A hexacopter carries its two flight batteries on a shelf below its hub; 50 shelves are needed a year. From the shelf's centre, four M3 spacers come down at ±48 mm and ±84 mm, and screws enter them from below. The 3 mm thick ends of the landing legs' braces lie between spacers and shelf, and the same screws clamp them. The batteries stand side by side on a soft pad and cover 80 × 160 mm; together they weigh 1.6 kg. Two 20 mm wide straps, at ±40 mm along the batteries, go round them and the shelf and must lie tight against the batteries' sides. At full thrust the load doubles to about 31 N. Every gram shortens the flight, and the shelf hangs in the open air.

The load is small, 31 N on four posts, so weight and the straps decide the shape. I cut it from 2 mm 6061 sheet by laser and anodise it. Carbon laminate would be lighter, but at this load aluminium is stiff enough and cheaper.

Between the posts the plate is 80 mm wide, exactly as wide as the batteries. The straps so run straight down their sides and under the plate, with no edge standing out to hold them off. This waist reaches to ±58 mm, past the straps, which end at 50 mm.

Beyond it the plate widens to 112 mm to reach the spacers, with 6.3 mm of metal outside each 3.4 mm hole. A 40 × 120 mm opening in the middle saves about 25 g and leaves 20 mm bands along both sides under the batteries. The pad bridges it.

The part in build123d (millimetres):

```python
"""Bay plate."""

import math
from build123d import *

CLEAR = {3: 3.4, 4: 4.5, 5: 5.5, 6: 6.6, 8: 9}


def four(x, y, about=(0, 0)):
    return [(about[0] + i * x, about[1] + j * y) for i in (1, -1) for j in (1, -1)]


def quartered(points):
    """A closed outline from its first quadrant."""
    half = points + [(-x, *rest) for x, *rest in points[::-1]]
    return half + [(-x, -y, *rest) for x, y, *rest in half]


PLATE_T = 2
BAY_POSTS = four(48, 84)
FLIGHT_PACKS = (80, 160, 70)
UNDER = (Align.CENTER, Align.CENTER, Align.MAX)
CUT = Mode.SUBTRACT


def outline(points):
    """A face through corners (x, y), or (x, y, radius) where they are rounded."""
    ends = []
    for k, point in enumerate(points):
        here = Vector(point[:2])
        if len(point) == 2:
            ends.append((here, None, here))
            continue
        back, on = ((Vector(points[(k + i) % len(points)][:2]) - here).normalized() for i in (-1, 1))
        half, r = math.radians(back.get_angle(on)) / 2, point[2]
        ends.append((here + back * (r / math.tan(half)), here + (back + on).normalized() * (r / math.sin(half) - r), here + on * (r / math.tan(half))))
    edges = []
    for (start, middle, end), (following, _, _) in zip(ends, ends[1:] + ends[:1]):
        if middle is not None:
            edges.append(Edge.make_three_point_arc(start, middle, end))
        if (following - end).length > 1e-6:
            edges.append(Edge.make_line(end, following))
    face = Face(Wire(edges))
    return face if face.normal_at().Z > 0 else outline(points[::-1])


def holes(plane, spots, d, depth):
    with Locations(*[plane.location * Pos(*spot) for spot in spots]):
        Cylinder(d / 2, depth, align=UNDER, mode=CUT)


x, y = BAY_POSTS[0]
with BuildPart() as plate:
    with BuildSketch():
        add(outline(quartered([(FLIGHT_PACKS[0] / 2, y - 26, 4), (x + 8, y - 10, 4), (x + 8, y + 8, 7)])))
        RectangleRounded(40, 120, 12, mode=CUT)
    extrude(amount=-PLATE_T)
    holes(Plane.XY, BAY_POSTS, CLEAR[3], PLATE_T)

result = plate.part
```
